A small gearmotor turns a camera head by walking its pinion round a fixed gear. This part holds the motor at the right distance. Datum: the gear's axis and the chamber floor on which the part lies; mm, y up.

- Chamber 55 x 75 with 20 mm corners.
- Floor dowels Ø3 at (±21.5, 10).
- Motor below, axis at (0, 28.5) to within a few hundredths: pilot Ø5, M2 threads 5 to each side, screw heads 1.6 high.
- Pinion Ø10 starts 3.8 above the floor.
- The gear's Ø28.5 hub passes through; its Ø49 teeth start 3.7 up.
- A bearing's outer ring, Ø37 outside and Ø29.4 inside, ends 0.1 below the floor and should stay in.
- M3 screws pass at (±15, ±26).
- Motor lead comes up at (-7.5, 33).
- Motor torque up to 0.3 N m. Dry gas.
- 150 a year.

Height decides the thickness: 2 mm of plate and 1.6 mm of screw head leave 0.2 mm under the pinion. The motor's 0.3 N m puts only 0.3 / 0.01 = 30 N on each M2 screw, so 2 mm of 5052 is stiff enough.

The outline is laser-cut 0.3 mm inside the chamber's wall, so the wall never fights the dowels. Those set the mesh: one hole is reamed to 3 mm, and the other is a slot that points at it and lets the spacing vary. The motor's 5 mm pilot hole is finished from the same hole.

The middle opening is 33 mm. It clears the gear's hub by 2.25 mm and still laps 2 mm over the bearing's outer ring, which keeps the ring in its seat.

A 4 mm slot, open at the edge, lets the motor's lead slip in sideways. The M3 screws through the plate also clamp it down.

The part in CadQuery (millimetres):

```python
"""Motor plate."""

from math import atan2, degrees, hypot
import cadquery as cq


def pair(*points):
    return [(s * x, y) for x, y in points for s in (1, -1)]


def four(*points):
    return [(s * x, t * y) for x, y in points for t in (1, -1) for s in (1, -1)]


CLEARANCE = {2: 2.4, 2.5: 2.9, 3: 3.4, 4: 4.5, 5: 5.5, 6: 6.6}
SLIP = 0.04
DOWEL_TRAVEL = 1  # of the second dowel of a pair in its slot
FORK_H = 84
CHAMBER = (55, 75, 20)
FORK_POSTS = four((15, 26))
HEAD_MODULE = 0.5
HEAD_PINION_TEETH = 18
ROLL_TEETH = 96
ROLL_MOTOR_Y = HEAD_MODULE * (ROLL_TEETH + HEAD_PINION_TEETH) / 2
SMALL_PILOT = 5
SMALL_MOTOR_SCREWS = pair((5, 0))
ROLL_WIRE = (-7.5, 33)
MOTOR_PLATE_T = 2
MOTOR_PLATE_DOWELS = pair((21.5, 10))  # they set the rotation's mesh


def moved_by(points, at):
    return [(x + at[0], y + at[1]) for x, y in points]


def track(plate, a, b, radius):
    """Cut two half circles about a and b, joined by straights, through the plate."""
    dx, dy = b[0] - a[0], b[1] - a[1]
    return (
        plate.pushPoints([((a[0] + b[0]) / 2, (a[1] + b[1]) / 2)])
        .slot2D(hypot(dx, dy) + 2 * radius, 2 * radius, degrees(atan2(dy, dx)))
        .cutThruAll()
    )


width, height, radius = CHAMBER
grow = -0.3

plate = (
    cq.Workplane("XY")
    .box(width + 2 * grow, height + 2 * grow, MOTOR_PLATE_T, centered=(True, True, False))
    .edges("|Z")
    .fillet(radius + grow)
    .faces(">Z")
    .workplane(origin=(0, 0, 0))
    .hole(33)
    .pushPoints([(0, ROLL_MOTOR_Y)])
    .hole(SMALL_PILOT)
    .pushPoints(moved_by(SMALL_MOTOR_SCREWS, (0, ROLL_MOTOR_Y)))
    .hole(CLEARANCE[2])
    .pushPoints(FORK_POSTS)
    .hole(CLEARANCE[3])
    .pushPoints(MOTOR_PLATE_DOWELS[:1])
    .hole(3)
)

# The seat of the second dowel: a slot that points at the reamed hole
u, v = MOTOR_PLATE_DOWELS[1]
plate = track(plate, (u - DOWEL_TRAVEL / 2, v), (u + DOWEL_TRAVEL / 2, v), (3 + SLIP) / 2)
plate = track(plate, ROLL_WIRE, (ROLL_WIRE[0] - 4, FORK_H / 2), 2)

result = plate
```
